- Rigid internal gear of a strain wave reducer; it passes 157 Nm at peak to the output.
- Heights start at the face that bears on the main bearing's inner ring, z = 0. That ring has a 67 mm recess, 3.5 mm deep. An O-ring groove widens its mouth to 70 mm over the first 0.75 mm, and the O-ring seals on this part's face.
- On the other side, at z = 10, lies the output cover. Its skirt, 84.96 mm in bore, reaches back to z = 4 and must sit tight and true to the teeth. A second O-ring, in a groove from 67 to 70 mm in the cover, seals on the face at z = 10.
- Sixteen M4 bolts pass through on a 77 mm circle, at 11.25° and every 22.5°. Four M3 screws pass at 45° and every 90°. One 3 mm dowel at 22.5° is held here and clocks both neighbours.
- Mating gear: 200 external teeth of module 0.3, tips 62.2 mm, z = 0 to 8.5. Halfway along its teeth it is bent 0.3 mm outward at two opposite places and 0.3 mm inward between them. This bend grows from 0.25 mm at z = 0 to 0.35 mm at z = 8.5, and the mate's gaps are cut deeper toward that end to match. One bend round must advance this gear by two teeth.
- Play at the output: one arcminute at most.
- Runs in grease.
- 1,500 a year.

Two teeth more than the mate makes 202. Halfway along the teeth, the bent mate's tips reach a radius of 31.4 mm on the long axis and 30.8 mm on the short one. Tips at 31.0 mm and roots at 31.5 mm therefore give 0.4 mm of engagement, 0.1 mm of room at the root and 0.2 mm of clearance where the teeth pass. As the bend grows along the teeth, the least room at the root is 0.05 mm, at z = 8.5, and the least clearance where they pass is 0.15 mm, at z = 0.

Each flank is two tangent arcs: a flat one of 3 mm radius from the root, which bears the load, and a tighter one toward the tip, which gives way to the entering tooth.

The part is 42CrMo4, turned from quenched and tempered tube. The teeth run through the full 13 mm, so a broach cuts them all in one stroke. Pilots and faces are ground afterwards, true to the teeth.

The outside is 84.99 mm, 0.03 mm tight in the skirt. The spigot is 66.99 mm and enters its recess with 0.01 mm of play. The dowel hole is reamed to 2.98 mm to hold the pin.

The part in build123d (millimetres):

```python
"""Circular spline. Z = 0 is the face that bears on the inner ring."""

import math
from build123d import *

EDGE = 0.3  # broken edges
LEAD = 0.5  # lead-in chamfers
PILOT_UNDER = 0.01  # the steel pilots are ground h5, this much under their round size
M3_CLEAR = 3.4
M4_CLEAR = 4.5
DOWEL_SEAT = 2.98
SCREWS = 4  # M3, they keep cover, spline and inner ring together
OUTPUT_PCD = 77
OUTPUT_BOLTS = 16
OUTPUT_BOLT_ANGLE = 180 / OUTPUT_BOLTS
OUTPUT_SCREW_ANGLE = 45  # these screws pass through cover and spline into the inner ring
OUTPUT_DOWEL_ANGLE = 22.5
MODULE = 0.3
SPLINE_TEETH = 202
SPLINE_TIP_D, SPLINE_BEND_D, SPLINE_ROOT_D = 62, 62.51, 63
GAP_AT_TIP, GAP_AT_BEND, GAP_AT_ROOT, FLANK_R = 0.72, 0.36, 0.2, 3
LONG_AXIS = 90  # the cam's; there, tooth stands in gap
SPLINE_D = 85
SPLINE_W = 10
SPIGOT_D, SPIGOT_H = 67, 3
SPLINE_RIM_D = SPLINE_D - PILOT_UNDER


def rims(part, *places):
    """The circular edges about the axis at these (diameter, z)."""
    return [e for e in part.edges().filter_by(GeomType.CIRCLE) for d, z in places
            if abs(2 * e.radius - d) < 1e-3 and (e.arc_center - Vector(0, 0, z)).length < 1e-3]


def ring(outside, bore=0):
    with BuildSketch(mode=Mode.PRIVATE) as sketch:
        Circle(outside / 2)
        if bore:
            Circle(bore / 2, mode=Mode.SUBTRACT)
    return sketch.sketch


def level(z):
    return Plane.XY.offset(z)


def circle_of(pcd, count, angle=0):
    """The (x, y) of evenly spaced holes."""
    turns = [math.radians(angle + 360 * k / count) for k in range(count)]
    return [(pcd / 2 * math.cos(t), pcd / 2 * math.sin(t)) for t in turns]


OUTPUT_BOLT_XY = circle_of(OUTPUT_PCD, OUTPUT_BOLTS, OUTPUT_BOLT_ANGLE)
OUTPUT_SCREW_XY = circle_of(OUTPUT_PCD, SCREWS, OUTPUT_SCREW_ANGLE)
OUTPUT_DOWEL_XY = circle_of(OUTPUT_PCD, 1, OUTPUT_DOWEL_ANGLE)


def holes(places, d, z, depth):
    """Plain holes from the level z, toward +Z or (negative depth) toward -Z."""
    with BuildSketch(level(z), mode=Mode.PRIVATE) as sketch:
        with Locations(*places):
            Circle(d / 2)
    extrude(sketch.sketch, depth, dir=(0, 0, 1), mode=Mode.SUBTRACT)


def spline_gap():
    """A gap of the circular spline about +X, open toward the bore."""
    widths = (SPLINE_TIP_D, GAP_AT_TIP), (SPLINE_BEND_D, GAP_AT_BEND), (SPLINE_ROOT_D, GAP_AT_ROOT)
    tip, bend, root = (Vector(math.sqrt(d ** 2 - gap ** 2) / 2, gap / 2) for d, gap in widths)
    inside = tip.X - MODULE
    with BuildSketch(mode=Mode.PRIVATE) as gap:
        with BuildLine():
            bearing = RadiusArc(root, bend, FLANK_R)
            entry = TangentArc(bend, tip, tangent=bearing % 1)
            mirror([bearing, entry], Plane.XZ)
            Polyline((tip.X, -tip.Y), (inside, -tip.Y), (inside, tip.Y), tip)
            Line(root, (root.X, -root.Y))
        make_face()
    return gap.sketch


outside, spigot = SPLINE_RIM_D, SPIGOT_D - PILOT_UNDER
with BuildPart() as gap:
    extrude(level(-SPIGOT_H) * spline_gap(), SPIGOT_H + SPLINE_W, dir=(0, 0, 1))
with BuildPart() as spline:
    extrude(ring(outside, SPLINE_TIP_D), SPLINE_W)
    extrude(ring(spigot, SPLINE_TIP_D), -SPIGOT_H)
    chamfer(rims(spline, (outside, 0), (outside, SPLINE_W)), LEAD)
    chamfer(rims(spline, (spigot, -SPIGOT_H), (SPLINE_TIP_D, -SPIGOT_H), (SPLINE_TIP_D, SPLINE_W)), EDGE)
    holes(OUTPUT_BOLT_XY, M4_CLEAR, 0, SPLINE_W)
    holes(OUTPUT_SCREW_XY, M3_CLEAR, 0, SPLINE_W)
    holes(OUTPUT_DOWEL_XY, DOWEL_SEAT, 0, SPLINE_W)
    with PolarLocations(0, SPLINE_TEETH, LONG_AXIS):
        add(gap.part, mode=Mode.SUBTRACT)

result = spline.part
```
